Hollow input shaft of a robot joint, 2,020 rpm, up to 12 N·m. Heights in mm from the rear face of the gear's cam, rearward positive.

- Cam: bore 37, from −9.5 to 0; six M4 screws on a 47 circle from the front, and a 3 mm pin at radius 23.5, 30°.
- Bearings: 35 × 47 × 7 at −17.5 to −10.5, and 40 × 52 × 7 at 19.4 to 26.4. The second takes the thrust.
- Seals: 30 bore at −24.3 to −20.3; 45 bore at 7.8 to 15.8, in a fixed snout that starts at 7.5.
- Rotor hub: bore 40, from 26.4 to 44.5, key 4 × 4 × 12 centred at 34.5; then a nut M40 × 1.5, 9 thick.
- Brake disc: 31 square hole, 74.5 to 80.2, must slide; 4 N·m.
- Encoder hub: 30 register and M30 × 0.75, on a shim at 81.2; its thread ends at 85.8.
- A 24 mm tube passes through at a different speed. From 82.8 rearward it carries a 25 mm shim, then a hub with a 25.5 mm neck.
- 1,200 a year.

Everything meets on this shaft, so the diameters follow the order of assembly. A 56 mm flange, 6 thick, carries the cam and is the largest step. The cam, the 35 mm bearing and the 30 mm seal go on from one end; the rest from the other.

Torque hardly loads it: the motor's 12 N·m on a 40/26 mm tube gives 1.2 MPa, and the brake's 4 N·m on the square, taken as a 30.9/26 mm tube, 1.4 MPa. The seals and bearings decide the material. The 45 mm track runs at 4.8 m/s, so I take 42CrMo4, turned, hardened and ground.

- The 26 mm bore clears the tube by 1 mm. From 81.8 it is 27 mm, which clears the hub's neck by 0.75 mm.
- Bearing seats are 0.01 over size; cam and rotor hub seats are 0.01 under.
- A 43.5 mm shoulder backs the rear bearing, so one nut clamps bearing and rotor hub together.
- The square is 30.9 across flats, 0.1 less than the disc's.
- Reliefs behind the flange and at the nut's thread give the tools a run-out. One at the foot of the encoder's register lets its shim lie flat.

The nose tapers from 28.8 to 30 mm to enter its seal.

CAD program (FreeCAD, mm):

```python
"""Motor shaft. Its z = 0 is the cam's rear face; the Z_ constants are heights in the whole joint module, 27.5 more."""

import math
import FreeCAD as App
import Part
from FreeCAD import Vector

PLAY = 0.04
CLOSE_PLAY, FINE_PLAY = 0.01, 0.02  # off the pilots that centre the wave generator and the rotor, and off those of the encoder hubs
NOSE_SEAL, Z_NOSE_SEAL = (30, 40, 4), 3.2  # shaft, bore, width; the height is that of its air side
NOSE_WEB_T = 1
CAM_W = 13
CAM_BORE = 37
CAM_PCD = 47
CAM_N = 6
Z_CAM = 14.5
CAM_PIN = (CAM_PCD / 2, 180 / CAM_N)
CAM_PIN_D = 3
FRONT_BEARING = (40, 52, 7)
NOSE_BEARING = (35, 47, 7)
GRIP = 0.01
MAIN_SEAL = (45, 62, 8)
Z_NOSE, Z_CAM_SEAT, Z_FRONT_BEARING, Z_SHAFT_END = 3.8, Z_CAM + CAM_W, 46.9, 113
CAM_FLANGE_D, CAM_FLANGE_T, SHAFT_BORE, SHAFT_END_BORE = 56, 6, 26, 27
SQUARE_D, DISC_AF, Z_SQUARE, Z_MOTOR_SHIM = 34, 31, 101, 108.7
SQUARE_AF = DISC_AF - 0.1
KEY_W = 4
KEY_L = 12
KEY_SHAFT = 2.5
Z_KEY = 62
NUT_T = 9
Z_NUT = 72
NUT_RELIEF_D, NUT_RELIEF_W, Z_NUT_RELIEF = 37.7, 3, Z_NUT - 2.5
WAVE_H = 1.8
Z_WAVE_SEAT = Z_NOSE_SEAL + NOSE_SEAL[2] + NOSE_WEB_T
Z_NOSE_BEARING = Z_WAVE_SEAT + WAVE_H
Z_ROTOR_HUB = Z_FRONT_BEARING + FRONT_BEARING[2]
MOTOR_SEAT_D = 30
SHIM_RELIEF, SHIM_RELIEF_W = 0.3, 0.8  # off the diameter at the foot of each pilot, so that its shim lies flat on the shoulder
MOTOR_RELIEF_D = MOTOR_SEAT_D - SHIM_RELIEF
Z_OUTPUT_SHIM = 110.3


def polar(radius, angle):
    return radius * math.cos(math.radians(angle)), radius * math.sin(math.radians(angle))


def circle_of(pcd, count, start=0):
    return [polar(pcd / 2, start + 360 * k / count) for k in range(count)]


CAM_SCREWS = circle_of(CAM_PCD, CAM_N)


def section(origin, *corners):
    """Half section of a round piece as (radius, z) about its own origin, from (diameter, height in the module, chamfer) anticlockwise."""
    points, out = [Vector(c[0] / 2, 0, c[1] - origin) for c in corners], []
    for k, corner in enumerate(corners):
        here = points[k]
        if len(corner) > 2:
            out += [here + (points[j] - here).normalize() * corner[2] for j in (k - 1, (k + 1) % len(points))]
        else:
            out.append(here)
    return [(round(p.x, 4), round(p.z, 4)) for p in out]


def profile(points):
    corners = [Vector(r, 0, z) for r, z in points]
    return Part.Face(Part.makePolygon(corners + corners[:1]))


def annulus(outer, inner, z, width):
    base = Vector(0, 0, z)
    return Part.makeCylinder(outer / 2, width, base).cut(Part.makeCylinder(inner / 2, width, base))


def holes(places, z, d, depth):
    """Holes upward into the face at z."""
    return [Part.makeCylinder(d / 2, depth, Vector(x, y, z)) for x, y in places]


Z_TRACK = Z_CAM_SEAT + CAM_FLANGE_T
FRONT_SEAT_D, NOSE_SEAT_D = FRONT_BEARING[0] + GRIP, NOSE_BEARING[0] + GRIP
CAM_SEAT_D, HUB_SEAT_D, NUT_SEAT_D = CAM_BORE - CLOSE_PLAY, FRONT_BEARING[0] - CLOSE_PLAY, FRONT_BEARING[0] - PLAY
Z_NOSE_SEAT, Z_NOSE_SHOULDER, Z_NUT_SEAT_END = Z_NOSE_BEARING - 0.5, Z_NOSE_BEARING + NOSE_BEARING[2], Z_NUT + NUT_T + 1.5
SHAFT = section(Z_CAM_SEAT, (SHAFT_BORE, Z_NOSE, 0.3), (NOSE_SEAL[0] - 1.2, Z_NOSE), (NOSE_SEAL[0], Z_NOSE + 1.4), (NOSE_SEAL[0], Z_NOSE_SEAT), (NOSE_SEAT_D, Z_NOSE_SEAT, 0.5),
                (NOSE_SEAT_D, Z_NOSE_SHOULDER), (CAM_SEAT_D, Z_NOSE_SHOULDER, 0.3), (CAM_SEAT_D, Z_CAM_SEAT), (CAM_FLANGE_D, Z_CAM_SEAT, 0.5), (CAM_FLANGE_D, Z_TRACK, 0.5),
                (MAIN_SEAL[0], Z_TRACK), (MAIN_SEAL[0], Z_FRONT_BEARING - 2), (MAIN_SEAL[0] - 1.5, Z_FRONT_BEARING), (FRONT_SEAT_D, Z_FRONT_BEARING), (FRONT_SEAT_D, Z_ROTOR_HUB - 0.5),
                (HUB_SEAT_D, Z_ROTOR_HUB), (HUB_SEAT_D, Z_NUT_RELIEF + 1), (NUT_SEAT_D, Z_NUT_RELIEF + 2), (NUT_SEAT_D, Z_NUT_SEAT_END, 1), (SQUARE_D, Z_NUT_SEAT_END),
                (SQUARE_D, Z_MOTOR_SHIM, 0.6), (MOTOR_SEAT_D - FINE_PLAY, Z_MOTOR_SHIM), (MOTOR_SEAT_D - FINE_PLAY, Z_SHAFT_END, 0.5), (SHAFT_END_BORE, Z_SHAFT_END, 0.2),
                (SHAFT_END_BORE, Z_OUTPUT_SHIM - 1), (SHAFT_BORE, Z_OUTPUT_SHIM - 1.5))
RELIEF_D, RELIEF_W = 42.6, 2  # run-out for the tap and the grinding wheel
KEY_FLOOR = FRONT_BEARING[0] / 2 - KEY_SHAFT

shaft = profile(SHAFT).revolve(Vector(0, 0, 0), Vector(0, 0, 1), 360)
shaft = shaft.cut(annulus(CAM_FLANGE_D, NUT_RELIEF_D, Z_NUT_RELIEF - Z_CAM_SEAT, NUT_RELIEF_W))
shaft = shaft.cut(annulus(CAM_FLANGE_D, RELIEF_D, CAM_FLANGE_T, RELIEF_W))
shaft = shaft.cut(annulus(SQUARE_D, MOTOR_RELIEF_D, Z_MOTOR_SHIM - Z_CAM_SEAT, SHIM_RELIEF_W))
shaft = shaft.removeSplitter()
for hole in holes(CAM_SCREWS, 0, 4, CAM_FLANGE_T) + holes([polar(*CAM_PIN)], 0, CAM_PIN_D, CAM_FLANGE_T):
    shaft = shaft.cut(hole)

# the square that drives the friction disc
square_z, square_h = Z_SQUARE - Z_CAM_SEAT, Z_MOTOR_SHIM - Z_SQUARE
square = Part.makeBox(SQUARE_AF, SQUARE_AF, square_h, Vector(-SQUARE_AF / 2, -SQUARE_AF / 2, square_z))
shaft = shaft.cut(Part.makeCylinder(SQUARE_D, square_h, Vector(0, 0, square_z)).cut(square))

key_r = KEY_W / 2
key_low = Z_KEY - Z_CAM_SEAT - KEY_L / 2
key_high = key_low + KEY_L
a, b = Vector(KEY_FLOOR, -key_r, key_low + key_r), Vector(KEY_FLOOR, key_r, key_low + key_r)
c, d = Vector(KEY_FLOOR, key_r, key_high - key_r), Vector(KEY_FLOOR, -key_r, key_high - key_r)
slot = Part.Wire([
    Part.Arc(a, Vector(KEY_FLOOR, 0, key_low), b).toShape(),
    Part.LineSegment(b, c).toShape(),
    Part.Arc(c, Vector(KEY_FLOOR, 0, key_high), d).toShape(),
    Part.LineSegment(d, a).toShape(),
])
shaft = shaft.cut(Part.Face(slot).extrude(Vector(KEY_W, 0, 0)))

result = shaft
Part.show(result)
```
